Background: the ankle hinge of a walking exoskeleton, which rocks through 40° at most and can be locked for beginners.

Measured from the middle of the hinge along its axis:

- The shank's strut, aluminium, is 8 mm thick and centred. The pin must turn with it.
- Two PTFE-lined bushes, bore 9.99 to 10.06 mm, bear from 5 to 14 mm on each side. Their 18 mm flanges face outward at 14 mm.
- The pin locates the hinge sideways against both flanges, without pinching them.
- It goes in from one side, after strut and bushes are in place.
- Load: 7.1 kN across the axis from the strut, when the ankle is locked.
- Indoor use, no lubrication.
- We need 100 a year.

Half the load, 3.55 kN, acts about 7.5 mm from each bush's centre. That is 27 N m on a 10 mm pin, or about 270 MPa. Soft stainless would be near yielding, and would wear against dry bushes, so I turn the pin from 420, harden it and grind it.

The ground diameter is 9.98 mm, an f7 fit, which runs free even in the tightest bush. The same diameter is an interference fit in the strut's hole, reamed 0.03 mm smaller, so the pin needs no key.

One end has an 18 mm head, 2 mm thick, that covers the bush's flange. The other has a groove 8 mm in diameter and 1.05 mm wide for an E-clip, so the pin enters from one side. Head and groove are 28.2 mm apart over flanges 28 mm apart, which leaves 0.2 mm of end play. The 0.5 mm chamfer starts the press.

CAD program (FreeCAD, mm):

```python
"""Ankle pin."""

import FreeCAD as App
import Part
from FreeCAD import Vector

ANKLE_SIZE = (80, 26)
ANKLE_PIN_D = 9.98
BUSH_OD = 12
BUSH_FLANGE = 18
PIN_HALF = ANKLE_SIZE[1] / 2 + 1.1
PIN_GROOVE = 8
PIN_GROOVE_W = 1.05
ANKLE_PIN = [(0, -PIN_HALF - 3), (ANKLE_PIN_D, -PIN_HALF - 3, 0.5), (ANKLE_PIN_D, PIN_HALF), (BUSH_FLANGE, PIN_HALF), (BUSH_FLANGE, PIN_HALF + 2, 0.8), (0, PIN_HALF + 2)]


def chamfered(profile):
    """The (radius, z) corners of a turned profile, chamfers worked in."""
    corners, out = [Vector(p[0] / 2, 0, p[1]) for p in profile], []
    for k, (corner, given) in enumerate(zip(corners, profile)):
        near = (corners[k - 1], corners[(k + 1) % len(corners)])
        out += [corner + (n - corner).normalize() * given[2] for n in near] if len(given) > 2 else [corner]
    return out


def turned(profile):
    points = chamfered(profile)
    section = Part.Face(Part.makePolygon(points + [points[0]]))
    return section.revolve(Vector(0, 0, 0), Vector(0, 0, 1), 360)


def groove(inner, outer, z0, z1):
    return turned([(inner, z0), (outer, z0), (outer, z1), (inner, z1)])


pin = turned(ANKLE_PIN)
pin = pin.cut(groove(PIN_GROOVE, BUSH_OD, -PIN_HALF - PIN_GROOVE_W, -PIN_HALF))

result = pin
Part.show(result)
```
